- Purpose: permanent hinge pin between a toggle clamp's lever and its fixed base.
- Datum: the middle of the stack; distances are along the pin's axis (mm).
- Outer plates: two lever cheeks, each from 4.15 to 6.05 either side, with 4.0 holes. The pin turns with them.
- Inner plates: two base halves, each from 2.1 to 4.0 either side, with 4.1 holes that run on the pin.
- A spacer 4.2 long fills the middle, also with a 4.1 hole.
- Load: 1,630 N across the pin at lock, shared equally by the two sides. The lever swings 63°.
- The inner plates must stay free after fitting. Greased at assembly.
- 6,000 a year.

This hinge is never taken apart, so a headed rivet is cheaper than a screw and nut and has no thread to work loose. Cold heading from 23MnB4 wire suits the shape and the volume.

The holes ask for a 4 mm shank, and bending is its hardest load. On each side 817 N passes between plates whose middles are 2.05 mm apart: 817 × 2.05 / 6.28 = 267 MPa in a 4 mm shank. At 3 mm it would be about 630 MPa, too much for a steel that has to stay soft enough to roll.

The shank is 12.1 mm long between its head and its rolled end, equal to the stack. Only the tail is hollow, with a 2.8 mm bore, and it is rolled out to 5.5 mm over the far cheek. Hammering a solid tail would swell the shank and jam the inner plates. The head is 5.5 mm across and 1.2 mm high. Zinc plating guards against rust.

The model, in CadQuery:

```python
"""Lever rivet."""

import math

import cadquery as cq

SHEET = 1.9  # 14 gauge
SIDE_PLAY = 0.15
PIN_D = 4  # carries 1.63 kN at lock
RIVET_HEAD_D, RIVET_HEAD_H, RIVET_RIM = 5.5, 1.2, 0.3
RIVET_ROLL_D, RIVET_ROLL_H = 5.5, 0.9  # rolled over on the far side so that no shank swells
INNER_Y = 2.1  # inner faces of the base halves, from the middle of the stack
OUTER_Y = INNER_Y + SHEET
LEVER_Y = OUTER_Y + SIDE_PLAY
STACK_Y = LEVER_Y + SHEET


def rivet_body(grip):
    """Head, on z = 0, and solid shank of a semi-tubular rivet."""
    rise = RIVET_HEAD_H - RIVET_RIM
    dome_r = ((RIVET_HEAD_D / 2) ** 2 + rise**2) / (2 * rise)
    half = math.asin(RIVET_HEAD_D / 2 / dome_r) / 2
    dome_mid = (dome_r * math.sin(half), RIVET_HEAD_H - dome_r * (1 - math.cos(half)))
    return (
        cq.Workplane("XZ")
        .moveTo(0, RIVET_HEAD_H)
        .threePointArc(dome_mid, (RIVET_HEAD_D / 2, RIVET_RIM))
        .lineTo(RIVET_HEAD_D / 2, 0)
        .lineTo(PIN_D / 2, 0)
        .lineTo(PIN_D / 2, -grip)
        .lineTo(0, -grip)
        .close()
        .revolve(360, (0, 0), (0, 1))
    )


grip = 2 * STACK_Y

body = rivet_body(grip)
pin = (
    cq.Workplane("XY", origin=(0, 0, -grip))
    .circle(RIVET_ROLL_D / 2)
    .extrude(-RIVET_ROLL_H)
    .faces("<Z")
    .edges()
    .fillet(0.7 * RIVET_ROLL_H)
    .union(body)
)

result = pin
```
